- Function: one of four cross bars that hold up the foam of a simulator seat's backrest.
- It fits between the two straight legs of the back frame. Their inner faces are parallel and 390 mm apart, and both close its ends completely.
- The frame is 30 mm deep from front to rear, and the bar must stay within that depth.
- Load: hard braking presses the driver back with 400 N. Assume that one bar takes it all, at its middle.
- The bars move with the seat, so spare weight costs acceleration.
- Covered and dry. Annual need: 20.

With 400 N at the middle of a 390 mm span, the moment is 39 N m if the ends are taken as free to turn. A round tube of 16 x 1.5 mm has 227 mm³ and sees 172 MPa, below the 235 of S235; the welded ends bring it lower. A 12 x 1.5 tube would see 336 MPa and bend. So with a 1.5 mm wall, 16 mm is about the lightest that holds with some margin, and it lies well inside the frame's 30 mm depth. An 18 x 1 tube would see 181 MPa and save about 45 g a bar, but so thin a wall burns through easily when it is MIG-welded to the frame.

A round bar also has no edge to cut into the foam. Square saw cuts are enough, because the legs' faces are flat and parallel.

The frame seals both ends, so hot air would blow through the last weld. A 3 mm vent in one wall, 70 mm from an end, lets it out. It lies away from the middle, where bending is greatest.

The part in CadQuery (millimetres):

```python
"""Back rung."""

import cadquery as cq

FRAME_W = 20
FRAME_Y = 205
RUNG_D = 16
RUNG_WALL = 1.5
RUNG_VENT = 3
VENT_AT = 70

FRAME_GAP = 2 * FRAME_Y - FRAME_W


def ring(plane, d, bore):
    return plane.circle(d / 2).circle(bore / 2)


def from_below(tube, radius, places, d):
    """Holes through the lower wall of a tube whose axis lies at z = 0."""
    holes = (
        cq.Workplane("XY", origin=(0, 0, -radius))
        .pushPoints(places)
        .circle(d / 2)
        .extrude(radius)
    )
    return tube.cut(holes)


def make_back_rung():
    start = cq.Workplane("YZ", origin=(-FRAME_GAP / 2, 0, 0))
    tube = ring(start, RUNG_D, RUNG_D - 2 * RUNG_WALL).extrude(FRAME_GAP)
    return from_below(tube, RUNG_D / 2, [(VENT_AT - FRAME_GAP / 2, 0)], RUNG_VENT)


result = make_back_rung()
```
